- Clamps the inner rings of a wheel axle's two ball bearings.
- Datum: the bearing's side face. A gear cup, turning with the axle, sits 6.5 mm from it; everything must fit between.
- Axle thread: M25 x 1.
- Bearing: the inner ring's face reaches 32 mm across. The outer ring's face starts at 40 and stands still; between them the bearing lies 0.3 mm back.
- The housing's bore is 47 mm, and the nut lies deep inside it, so a tool can only come straight along the axle.
- Side loads from the wheel reach 270 N. Slow turning, greased, behind a seal.
- Needed: eight a year.

The space sets the thickness. At 6 mm the nut has six turns of thread, plenty for 270 N, and stays 0.5 mm clear of the gear cup.

It is 35 mm across. That covers the inner ring's whole face but stops well short of the outer ring at 40, and the overlap runs over the part of the bearing that is set back.

A hexagon or side slots would need a tool around the nut, in a bore with 6 mm to spare. I drill four 2.5 mm holes on a 30.5 mm circle instead, for a pin socket that comes in along the axle. Face and thread are cut in one chucking, so the nut presses squarely on the ring. Stainless 303 cuts cleanly and needs no coating on the thread.

Nothing in the nut's shape locks it, the wheel turns both ways, and a fraction of a turn back would free the rings. So it goes on with medium thread locker, after both threads are cleaned of grease.

CAD program (build123d, mm):

```python
"""Axle nut."""

import math
from build123d import *

def circle_of(d, count, start=0):
    return [(d / 2 * math.cos(math.radians(start + 360 * k / count)), d / 2 * math.sin(math.radians(start + 360 * k / count))) for k in range(count)]


BALL_D = 25
RING_WALL = 5
RING_HOLE = 2.5
AXLE_NUT_T = 6
UP = (Align.CENTER, Align.CENTER, Align.MIN)


def top(z):
    return Plane.XY.offset(z)


def holes(face, spots, d, depth):
    with BuildSketch(face) as circles:
        with Locations(*spots):
            Circle(d / 2)
    extrude(circles.sketch, amount=depth, dir=-face.z_dir, mode=Mode.SUBTRACT)


def ring_holes(m):
    return circle_of(m + RING_WALL + 0.5, 4)


m = BALL_D
t = AXLE_NUT_T

with BuildPart() as part:
    Cylinder(m / 2 + RING_WALL, t, align=UP)
    holes(top(t), [(0, 0)], m, t)
    holes(top(t), ring_holes(m), RING_HOLE, t)

result = part.part
```
